This lever pushes the left half of a robot vacuum's bumper outward and reports a hit. It turns on an upright 6 mm sleeve, held between a shoulder and a screw's washer 6.3 mm above it; all positions are from the sleeve's axis and that shoulder. The bumper's inner wall is touched 34 mm forward and 26 mm inward, and moves back 4 mm. A compression spring, 5 mm outside and of 0.4 mm wire, stands on a seat 9.8 mm behind the axis, 36 mm inward and 3 mm up; it is 18 mm long at rest and pushes forward with 0.8 N, rising to 1.9 N. A light barrier hangs 9.6 mm forward and 43 mm inward, its 5 mm gap open from 16.7 to 24.2 mm up; its beam, which crosses from side to side, must be blocked at rest and clear after a hit. The place is dusty and gets no grease. We need 100,000 a year.

One piece has to pivot, push, carry a spring and work a light barrier, all dry. Moulded acetal slides on the sleeve and the bumper's wall without grease. It must be a black grade, coloured with carbon black: the barrier's beam is infrared, and much of it would pass through a flag of natural acetal.

- **Pivot:** a 10.2 mm boss with a 6.3 mm bore, 6 mm high, leaves 0.3 mm of play under the washer.
- **Body:** a bent arm runs inward past the spring to the barrier. A 4 mm wide finger with a round tip reaches forward to the bumper, so it can roll and slide on the curved wall.
- **Spring:** a tapered peg, 3.3 mm at its root, centres the coil. The mould parts through it, so no slide is needed.
- **Flag:** a post of 3 × 2.2 mm rises to 23 mm, 6.3 mm into the gap. The bumper's 4 mm of travel turns the lever 6.2 degrees and moves the flag 43 × 0.108 = 4.6 mm, clear of the beam.

Between spring and finger the arm sees 1.9 N × 9 mm on a 3.6 × 6 mm section, about 1.3 MPa.

The model, in FreeCAD:

```python
"""Left lever, where it sits in the robot: the nose points to -x, the left side is -y, and the floor is z = 0.

The sleeve's axis is at x = -108, y = -67, and its shoulder at z = 33. The lever is built for the right side, then mirrored.
"""

import math
import FreeCAD as App
import Part
from FreeCAD import Vector

DEEP_DRAFT = 0.6
WALL = 2.4
SLEEVE = 6.0
RADIUS = 150.0
HEIGHT = 76.0
RIM_Z = 24.5
TOP_RADIUS = RADIUS - 0.55
LEVER_PIVOT = (-108.0, 67.0)
LEVER_Z0 = 33.0
LEVER_Z1 = 39.0
LEVER_X, LEVER_TIP_Y, LEVER_TIP, FLAG_Y, FLAG_TOP = -118.0, 40.0, 4.0, 24.0, 56.0
LEVER_Z = (LEVER_Z0 + LEVER_Z1) / 2
RETURN_Y = 31.0
RETURN_OUTER = 5.0
RETURN_WIRE = 0.4


def centred(long, wide, at, z):
    x0, x1 = at[0] - long / 2, at[0] + long / 2
    y0, y1 = at[1] - wide / 2, at[1] + wide / 2
    return Part.makePolygon([Vector(x0, y0, z), Vector(x1, y0, z), Vector(x1, y1, z), Vector(x0, y1, z), Vector(x0, y0, z)])


def disc(d, at, z0, z1):
    return Part.makeCylinder(d / 2, z1 - z0, Vector(*at, z0))


def slot(a, b, d, z0, z1):
    a, b = Vector(*a, z0), Vector(*b, z0)
    along = (b - a).normalize() * (d / 2)
    side = Vector(-along.y, along.x, 0)
    edges = [
        Part.LineSegment(a - side, b - side).toShape(),
        Part.Arc(b - side, b + along, b + side).toShape(),
        Part.LineSegment(b + side, a + side).toShape(),
        Part.Arc(a + side, a - along, a - side).toShape(),
    ]
    return Part.Face(Part.Wire(edges)).extrude(Vector(0, 0, z1 - z0))


def wall_radius(z, inside=False):
    """Radius of the side wall, which leans in from the rim."""
    return RADIUS - (RADIUS - TOP_RADIUS) * (z - RIM_Z) / (HEIGHT - RIM_Z) - WALL * inside


def lever_tip():
    reach = wall_radius(LEVER_Z1, True) - LEVER_TIP / 2
    return -math.sqrt(reach ** 2 - LEVER_TIP_Y ** 2), LEVER_TIP_Y


def make_right_lever():
    """Pushes the bumper out; its flag leaves a slotted light barrier under the main board when the bumper is pressed"""
    knee, heel = (LEVER_X, 54), (LEVER_X, FLAG_Y)
    lever = disc(10.2, LEVER_PIVOT, LEVER_Z0, LEVER_Z1).multiFuse([
        slot(LEVER_PIVOT, knee, 3.4, LEVER_Z0, LEVER_Z1),
        slot(knee, heel, 3.6, LEVER_Z0, LEVER_Z1),
        slot((LEVER_X, LEVER_TIP_Y), lever_tip(), LEVER_TIP, LEVER_Z0, LEVER_Z1),
    ])
    lever = lever.cut(disc(SLEEVE + 0.3, LEVER_PIVOT, LEVER_Z0, LEVER_Z1))

    lean = 2 * (FLAG_TOP - LEVER_Z1) * math.tan(math.radians(DEEP_DRAFT))
    flag = Part.makeLoft([centred(3, 2.2, heel, LEVER_Z1), centred(3 - lean, 2.2 - lean, heel, FLAG_TOP)], True, True)

    pin_radius = (RETURN_OUTER - 2 * RETURN_WIRE - 0.6) / 2
    pin = Part.makeCone(pin_radius, pin_radius - 5.5 * math.tan(math.radians(4)), 5.5,
                        Vector(LEVER_X, RETURN_Y, LEVER_Z), Vector(1, 0, 0))
    return lever.multiFuse([flag, pin]).removeSplitter()


piece = make_right_lever()

result = piece.mirror(Vector(0, 0, 0), Vector(0, 1, 0))
Part.show(result)
```
